Under the head of a demolition grapple lies the cylinder that works the jaws, and it needs a guard against wreckage from below that comes off for service; ten are made a year. Taking the cylinder's axis at its lowest as datum, the thickest part of the cylinder has a radius of 57.5 mm, and the head's two 12 mm side plates stand 176 mm apart and end 67 mm below the axis. Each side plate has two 11 mm holes, 23 mm below the axis and 100 mm apart. The guard should cover at least 150 mm along the cylinder and take 3 kN, the weight of the full load, on its middle.

Only 9.5 mm of height lie between the cylinder and the lower edge of the side plates, so the guard has to be a plate and not a ribbed cover. It is 6 mm S355, laser-cut and folded to a U.

Its floor is flush with the side plates' edges and leaves 3.5 mm under the cylinder. On a span of 176 mm and a length of 160 mm, 3 kN makes 132 N m / 960 mm³ = 137 MPa and bends the floor by about 0.6 mm, so it does not touch.

The legs rise 64 mm inside the side plates, with two 11 mm holes each that match theirs. An M10 nut is welded behind each hole, on the inside of the leg, so that screws enter from outside and the guard comes off downward. At 176 mm outside, just as wide as the gap between the side plates, the U would jam with paint and folding tolerance. So it is drawn 175 mm wide, and folded to no more than that and no less than 174 mm; paint on the four faces takes about 0.4 mm of the play. The screws then draw the legs out to the side plates, by 1 mm each at most. That puts up to 157 MPa into the floor and lifts it by 0.9 mm. With the full load it comes to 294 MPa at most, where S355 yields at 355 MPa, and 2 mm stay free under the cylinder. The 14 mm inner bend radius suits plate of this thickness.

The model, in build123d:

```python
"""Head belly. x runs across the head, y up and z along the cylinder, whose axis at its lowest is at x = 0, y = -265."""

import functools
import math
from collections import namedtuple
from build123d import *

Lobe = namedtuple("Lobe", "x y r")  # an outline wraps round this circle


def both_hands(half):
    """An outline that is symmetric about x = 0, from its right half."""
    return [*half, *(Lobe(-p.x, p.y, p.r) if isinstance(p, Lobe) else (-p[0], *p[1:]) for p in reversed(half) if p[0])]


S355 = "structural steel S355"
RED = "#ee2226 paint"
CLEAR = {3: 3.4, 4: 4.5, 5: 5.5, 6: 6.6, 8: 9, 10: 11, 12: 13.5, 16: 17.5, 20: 22, 24: 25}
SKIRT_T = 6
HEAD_HALF = 88
HEAD_BELLY = -332
END_PLAY = 0.5  # between each leg and its side plate, until the screws draw the legs out
BELLY_BOLTS = [(-50, -288), (50, -288)]


def studs(spots, d, low, high, plane=Plane.XY, mode=Mode.ADD):
    """Round bosses from low to high above a plane."""
    with Locations(*(plane.location * Pos(x, y, (low + high) / 2) for x, y in spots)):
        Cylinder(d / 2, high - low, mode=mode)


def holes(spots, d, low=-100, high=100, plane=Plane.XY):
    studs(spots, d, low, high, plane, Mode.SUBTRACT)


def fold(t, r, *facets):
    """Sheet of thickness t on the facets, bent to the inner radius r wherever a facet meets an earlier one.
    The metal lies on the side from which the first facet runs anticlockwise."""
    facets = [[Vector(p) for p in facet] for facet in facets]
    edges = lambda facet: list(zip(facet, facet[1:] + facet[:1]))
    normals = [sum((a.cross(b) for a, b in edges(facets[0])), Vector()).normalized()]
    flats, bends = list(facets), []

    def inward(facet, start, along):
        far = max((p - start for p in facet), key=lambda v: v.cross(along).length)
        return (far - along * far.dot(along)).normalized()

    def set_back(facet, start, way, by):
        kept = []
        for a, b in edges(facet):
            da, db = (a - start).dot(way) - by, (b - start).dot(way) - by
            kept += [a] * (da > 0) + ([a + (b - a) * (da / (da - db))] if da * db < 0 else [])
        return kept

    for k, facet in enumerate(facets[1:], 1):
        j, start, along = next((j, a, (b - a).normalized()) for j in range(k) for a, b in edges(facet) for edge in edges(facets[j])
                               if all((p - a).cross((b - a).normalized()).length < 1e-3 for p in edge)
                               and (edge[0] - (a + b) / 2).dot(edge[1] - (a + b) / 2) < 0)
        back, onward = inward(facets[j], start, along), inward(facet, start, along)
        hinge, angle = onward.cross(back).normalized(), onward.get_angle(-back)
        radius = r if onward.dot(normals[j]) < 0 else r + t
        by = radius * math.tan(math.radians(angle / 2))
        normals.append(normals[j].rotate(Axis((0, 0, 0), hinge), angle))
        flats[j], flats[k] = set_back(flats[j], start, back, by), set_back(flats[k], start, onward, by)
        bends.append((j, k, start, hinge, back, onward, by, radius, angle))
    solids = [Solid.extrude(Face(Wire.make_polygon(flat)), normal * t) for flat, normal in zip(flats, normals)]
    for j, k, start, hinge, back, onward, by, radius, angle in bends:
        spans = [[(p - start).dot(hinge) for p in flats[i] if abs((p - start).dot(way) - by) < 1e-4] for i, way in ((j, back), (k, onward))]
        a, b = (start + back * by + hinge * s for s in (max(map(min, spans)), min(map(max, spans))))
        section = Face(Wire.make_polygon([a, b, b + normals[j] * t, a + normals[j] * t]))
        solids.append(Solid.revolve(section, angle, Axis(a + back.cross(hinge) * radius, hinge)))
    add(solids)


def strip(path, low, high, t, r):
    """A bent strip from z = low to high; the metal lies to the right of the path."""
    fold(t, r, *([(*a, low), (*b, low), (*b, high), (*a, high)] for a, b in zip(path, path[1:])))


PIECES = {}


def listed(entry):
    def enter(function):
        make, folder = functools.cache(function), function.__name__.removeprefix("make_")
        make.title = " ".join(w.capitalize() if not k or w[1:2].isdigit() else w for k, w in enumerate(folder.split("_")))
        PIECES[make.title] = entry if "bought" in entry else {"folder": folder, **entry}
        return make
    return enter


def made(material, finish, **more):
    return listed({"material": material, "finish": finish, **more})


@made(S355, RED)
def make_head_belly():
    with BuildPart() as p:
        half = HEAD_HALF - END_PLAY  # folded to 174 to 175 outside
        strip(both_hands([(half, HEAD_BELLY + 64), (half, HEAD_BELLY)]), -80, 80, SKIRT_T, 14)
        holes(BELLY_BOLTS, CLEAR[10], plane=Plane.ZY)
    return p.part


result = make_head_belly()
```
